Under the strap that holds down a robot's battery we need something soft, two pieces per robot and 600 a year.

The battery is a 28 kg plastic case, 340 mm wide with a flat top. The strap is 2 mm steel, 40 mm wide, and crosses it with its underside 7 mm above the nominal top. The two pieces go near the ends of the crossing, each centred 132 mm from the middle.

They must keep the battery from rattling when the robot rolls over door sills, and take up a millimetre or two of difference between battery makes. For a battery change the strap is freed at one end and the case slides out sideways with it, so nothing loose may drop into the bay. The strap's far end is a forked foot, 2 mm thick, that lies on the battery tray and slides under the head of a stud, with 1 mm of play. The bay is dry but can get damp.

The gap is 7 mm and has to grip cases that differ by a millimetre or two. Foam 10 mm thick is squeezed by 30% at the nominal height, as long as both feet of the strap lie flat.

Under the head of a stud, the far foot doesn't. The foam lifts it through its 1 mm of play, so the pad there is squeezed by only 2 mm, and by less than 0.2 mm when the case is 2 mm lower. Nor will the fork go back under the stud with a new battery: the free foam holds the foot 3 mm up, and the head allows 1 mm. A thinner pad would go in, but would grip nothing. So I have asked the designer of the battery bay for a ramped lip in place of the stud, 8 mm above the tray at its mouth and falling to 2.3 mm, which presses the foot down as the battery is pushed in. The far pad is then squeezed by 2.7 mm at the nominal height, and a case 2 mm lower still squeezes new foam by 0.7 mm. The pad is drawn for that lip, and mustn't be fitted with the stud.

I use closed-cell EPDM, because open foam would soak up damp. Each pad is a plain 60 × 40 mm rectangle, cut on a steel-rule die. The 40 mm matches the strap, so no foam hangs over its edges to catch as the battery slides out. The 60 mm length spreads the hold over 24 cm² of the case.

Its adhesive side goes up, against the strap. The pad then leaves the bay with the strap, and a new battery of the same height needs no new foam. A lower one gets new pads, because years of squeeze leave the foam about 1 mm thinner.

CAD program (CadQuery, mm):

```python
"""Battery pad."""

import cadquery as cq

FOAM_T = 10

foam = cq.Workplane("XY").rect(60, 40).extrude(FOAM_T)

result = foam
```
